- Closes an unused payload port under a drone against rain and dust. Fitted and removed by hand; 15,000 a year.
- Datum: the port's mouth, z up into the port; angles anticlockwise from the tail, seen from above.
- The mouth has ledges of 30.6 mm bore, 2.5 mm thick. Above them, and in the openings between them, the bore is 34 mm. The ring's end face round the mouth is flat and 41 mm across.
- Three lugs rest on the ledges, centred at 3°, 123° and 243°, spanning 40°, 56° and 40°. They enter 45° further round, through openings 2° wider at each end, and turn back to a stop.
- A sprung catch drops behind a lug. Its foot is 4 mm above the mouth and lifts by 3.5 mm.
- A circuit board lies at z 11. Spring contacts under its middle, on a strip 5 x 21 mm, reach down to z 6.8 and must stay untouched.
- Load: its own weight, vibration and finger force.

The contacts hang into the port, so the cap is a cup that opens upward. I mould it in polycarbonate, with a 1.8 mm floor and walls of 1.5 to 1.9 mm.

The cup is 30 mm across and passes the 30.6 mm ledges with 0.3 mm a side. Its rim ends at z 10.7, 0.3 mm short of the board, and surrounds the contacts without touching them. The cup's floor is 10 mm below their tips.

Three lugs stand out to 33.6 mm and reach from z 2.5 to 6.5. Their undersides rest on the ledges. Their height gives the catch's foot at z 4 a flank 2.5 mm high to drop behind, and the lifted catch, at 7.5, clears them by 1 mm. The 56° lug fits only one opening.

The cup stands 5 mm out of the port, 3.2 mm of it below the flange. Its rounded edge and the flange's rim give fingers something to turn.

A plain cup doesn't keep rain and dust out: beside it, the three openings that the lugs enter by stay open, 2 mm wide. So the cup has a flange all round, 40 mm across and 1.5 mm thick, with its top at z -0.3. It reaches 3 mm past the openings and leaves a gap of 0.3 mm under the ring, which lets the cap turn freely. Two slides in the mould form the groove between flange and lugs.

CAD program (CadQuery, mm):

```python
"""Dust cap."""

import cadquery as cq

RING_BORE = 34
PLUG_D = 30
LUG_T = 2.5
LUG_H = 4
BAYONET_PLAY = 0.3
LUGS = [(3, 40), (123, 56), (243, 40)]
PORT_BOARD_Z = 11
FLANGE_D = 40
FLANGE_T = 1.5


def bayonet_lugs(z):
    top = z + LUG_T + LUG_H
    lugs = cq.Workplane("XY")
    for bearing, arc in LUGS:
        lug = (
            cq.Workplane("XZ")
            .polyline([
                (PLUG_D / 2 - 1, z + LUG_T),
                (RING_BORE / 2 - 0.2, z + LUG_T),
                (RING_BORE / 2 - 0.3, top),
                (PLUG_D / 2 - 1, top),
            ])
            .close()
            .revolve(arc, (0, 0, 0), (0, 1, 0))
            .rotate((0, 0, 0), (0, 0, 1), bearing - arc / 2)
        )
        lugs = lugs.add(lug)
    return lugs


r = PLUG_D / 2
cap = (
    cq.Workplane("XZ")
    .polyline([
        (0, -5),
        (r - 0.15, -5),
        (r, LUG_T),
        (r - 0.15, PORT_BOARD_Z - BAYONET_PLAY),
        (r - 1.7, PORT_BOARD_Z - BAYONET_PLAY),
        (r - 2, -3.2),
        (0, -3.2),
    ])
    .close()
    .revolve(360, (0, 0, 0), (0, 1, 0))
    .edges("%CIRCLE")
    .edges(">>Z[1]")
    .fillet(1)
    .edges("%CIRCLE and <Z")
    .fillet(1.5)
)

for lug in bayonet_lugs(0).vals():
    cap = cap.union(cq.Workplane(obj=lug))

# the flange covers the openings that the lugs enter by
flange = (
    cq.Workplane("XZ")
    .moveTo(r - 1, -BAYONET_PLAY - FLANGE_T)
    .lineTo(FLANGE_D / 2 - 0.5, -BAYONET_PLAY - FLANGE_T)
    .tangentArcPoint((FLANGE_D / 2, -BAYONET_PLAY - FLANGE_T + 0.5), relative=False)
    .lineTo(FLANGE_D / 2, -BAYONET_PLAY)
    .lineTo(r - 1, -BAYONET_PLAY)
    .close()
    .revolve(360, (0, 0, 0), (0, 1, 0))
)

result = cap.union(flange)
```
